This fixed piece carries one side of a drive wheel and anchors its last gear stage. Datum: wheel axis, z = 0 amid the wheel, outward positive.

- Wheel bearing: 100 × 125 × 13 mm, at z = 17 to 30; it needs 0.15 mm of play on either side and must take side load both ways.
- Gear room: ends at z = 14. Three planet pins with 7 mm shanks stand there on a 31.875 mm radius, first on +x, each loaded with 1.4 kN.
- Input shaft: 10 mm, in a 10 × 26 × 8 mm bearing flush with z = 42.
- Seal lip: runs on 105 mm, z = 30 to 37.
- Arm: a 105 mm seat, z = 38 to 42; four M6 on 94 mm at ±15° and ±165°, reaching 7 mm in; 6 mm dowel at 47 mm on +x.
- Grease comes through the arm 46.5 mm out, at ±60°.

Wheel load 4.9 kN; side load 2.9 kN, 100 mm below the axis. 1,200 yearly.

Every seat here is round and on one axis, so it is a turned disc of C45, 28 mm thick, with its bearing and seal seats ground.

The wheel bearing sits on 99.99 mm, between a shoulder at z = 30.15 and a retaining ring in a groove at the inner end. That gives 0.15 mm of play on either side and carries side load both ways. The shoulder's outside, 104.95 mm, is also the seal's running surface and the spigot in the arm.

The pins' three 7 mm holes go right through. They can be reamed in one pass, and air escapes when the pins are pressed in. Two 3 mm grease passages lie between them at ±60°.

The input shaft passes through an 11 mm bore. Its bearing's pocket has a 22 mm relief behind it, 1 mm deep, so only the outer ring touches the floor. The M6 threads are 8.5 mm deep and the dowel hole 9 mm.

CAD program (CadQuery, mm):

```python
"""Far hub flange. It is also the fixed carrier of the second stage."""

from math import cos, radians, sin
import cadquery as cq

LEAD = 0.5  # lead-in chamfer
RUN = 0.05
METRIC = {6: (1, 6.6, 10, 6)}
DOWEL_D = 6
DOWEL_DEPTH = 9
ARM_IN = 34
HUB_PCD = 94
HUB_ANGLES = (15, 165, 195, 345)
HUB_RECESS = 8
BRAKE_BORE = 22
HUB_MODULE = 1.25
SUN_TEETH = 17
PLANET_TEETH = 34
PLANETS = 3
ORBIT = HUB_MODULE * (SUN_TEETH + PLANET_TEETH) / 2
GEAR_ROOM = 14
BEARING_6820 = (100, 125, 13, 107)
BEARING_6000 = (10, 26, 8, 15.1)
BEARING_IN = 17
BEARING_OUT = BEARING_IN + BEARING_6820[2]
WHEEL_CLIP, WHEEL_FLOAT = (98, 106, 1.5), 0.15  # groove, outside, thickness; play on either side
FLANGE_D, FLANGE_STEP, FLANGE_OUT, FLANGE_THREAD = 105, BEARING_OUT + WHEEL_FLOAT, ARM_IN + HUB_RECESS, 8.5
GREASE_R, GREASE_ANGLES, GREASE_WAY = 46.5, (-60, 60), 3  # nipple and vent on the far arm, M6, and their passages through its flange
PIN_SEAT = 7
SHAFT_D = 10


def polar(r, angle):
    return r * cos(radians(angle)), r * sin(radians(angle))


GREASE_HOLES = [polar(GREASE_R, a) for a in GREASE_ANGLES]
HUB_SCREWS, HUB_DOWEL = [polar(HUB_PCD / 2, a) for a in HUB_ANGLES], (HUB_PCD / 2, 0)

# The half section (r, z), to be revolved about Z
bore_r = (SHAFT_D + 1) / 2
wheel_r = (BEARING_6820[0] - 0.01) / 2
flange_r = (FLANGE_D - RUN) / 2
bearing_r = BEARING_6000[1] / 2
seat = FLANGE_OUT - BEARING_6000[2]
FAR_FLANGE = [
    (bore_r, GEAR_ROOM),
    (wheel_r - LEAD, GEAR_ROOM),
    (wheel_r, GEAR_ROOM + LEAD),
    (wheel_r, FLANGE_STEP),
    (flange_r, FLANGE_STEP),
    (flange_r, FLANGE_OUT - 1),
    (flange_r - 1, FLANGE_OUT),
    (bearing_r + LEAD, FLANGE_OUT),
    (bearing_r, FLANGE_OUT - LEAD),
    (bearing_r, seat),
    (BRAKE_BORE / 2, seat),
    (BRAKE_BORE / 2, seat - 1),
    (bore_r, seat - 1),
]

WHEEL_CLIP_Z = BEARING_IN - WHEEL_FLOAT - WHEEL_CLIP[2]
wheel_groove = (
    cq.Workplane("XY", origin=(0, 0, WHEEL_CLIP_Z))
    .circle(WHEEL_CLIP[1] / 2)
    .circle(WHEEL_CLIP[0] / 2)
    .extrude(WHEEL_CLIP[2] + 0.1)
)

flange = (
    cq.Workplane("XZ")
    .polyline(FAR_FLANGE)
    .close()
    .revolve(360, (0, 0, 0), (0, 1, 0))
    .cut(wheel_groove)
)

# Blind threads, with what the tap drill leaves under them, and the dowel
pitch = METRIC[6][0]
flange = (
    flange.faces(">Z").workplane(origin=(0, 0, FLANGE_OUT))
    .pushPoints(HUB_SCREWS)
    .hole(6, FLANGE_THREAD)
    .faces(">Z").workplane(origin=(0, 0, FLANGE_OUT))
    .pushPoints(HUB_SCREWS)
    .hole(6 - pitch, FLANGE_THREAD + 2 * pitch)
    .faces(">Z").workplane(origin=(0, 0, FLANGE_OUT))
    .pushPoints([HUB_DOWEL])
    .hole(DOWEL_D, DOWEL_DEPTH)
)

# Seats of the planet pins and the grease passages
flange = (
    flange.faces(">Z").workplane(origin=(0, 0, FLANGE_OUT))
    .polarArray(ORBIT, 0, 360, PLANETS)
    .hole(PIN_SEAT)
    .faces(">Z").workplane(origin=(0, 0, FLANGE_OUT))
    .pushPoints(GREASE_HOLES)
    .hole(GREASE_WAY)
)

# Lead-in of the pin seats on the gear side
result = flange.faces("<Z").edges(cq.selectors.RadiusNthSelector(1)).chamfer(0.3)
```
